The base frame of our vacuum machine needs its long bottom member on the far side. Measure from the frame's rear end, along the outer face.

At 1222 mm the frame turns inward by 30°, and the next rail follows: a square tube of 82.55 mm with 6 mm corners. Cross tubes of the same outside size butt against the inner face, with their middles at 41, 387 and 1157 mm. Three posts, 76 x 51 mm, stand on top at 38, 476 and 759 mm. A 1.9 mm drip sheet closes the frame from below.

The machine weighs 1900 kg. When it rolls over a level floor, each side of the frame carries half of that between castors 2150 mm apart. Let this member take it alone, evenly spread. It stays indoors and is visible as the plinth. We build ten machines a year, with one each.

At ten a year a sawn length of S235 box tube, welded into the frame, needs no tooling. I take the neighbours' 82.55 mm square section with 6 mm corners, so the faces run on flush round the bend.

The front end is mitred at 15°, half of the 30° turn, so both cut faces have the same shape. The outer face is 1222 mm long and the inner one 82.55 × tan 15° = 22 mm shorter. The rear end is square.

The wall is 4.8 mm. Half the machine weighs 950 × 9.81 = 9.3 kN. Spread over 2.15 m it bends the rail with 9.3 × 2.15/8 = 2.5 kN m. The section modulus is 35.4 cm³, which gives 71 MPa against a yield of 235 MPa.

Cross tubes, posts and drip sheet are all welded to plain faces, so the rail has no holes. It is powder coated with the finished frame.

The part in CadQuery (millimetres):

```python
"""Far rail. z runs forward from its rear end, and +x looks out of the frame.

FACET_X and REAR_X are measured from the machine's upright main axis, 1007 ahead of that end.
"""

import math

import cadquery as cq

FACET_X, FACET_ANGLE = 215, 30  # where the side turns in, and by how much
REAR_X = -1007
RAIL, RAIL_WALL, TUBE_R = 82.55, 4.8, 6


def box_tube(w, h, wall, length, mitre=0, r=TUBE_R):
    """Along z; the length is that of the +x face."""
    tube = cq.Workplane("XY").rect(w, h).extrude(length).edges("|Z").fillet(r)
    bore = (
        cq.Workplane("XY")
        .rect(w - 2 * wall, h - 2 * wall)
        .extrude(length)
        .edges("|Z")
        .fillet(r - wall)
    )
    tube = tube.cut(bore)
    if mitre:
        drop = 1.5 * w * math.tan(math.radians(mitre))
        waste = (
            cq.Workplane("XZ")
            .polyline([(w / 2, length), (w / 2, length + w), (-w, length + w), (-w, length - drop)])
            .close()
            .extrude(h, both=True)
        )
        tube = tube.cut(waste)
    return tube


result = box_tube(RAIL, RAIL, RAIL_WALL, FACET_X - REAR_X, FACET_ANGLE / 2)
```
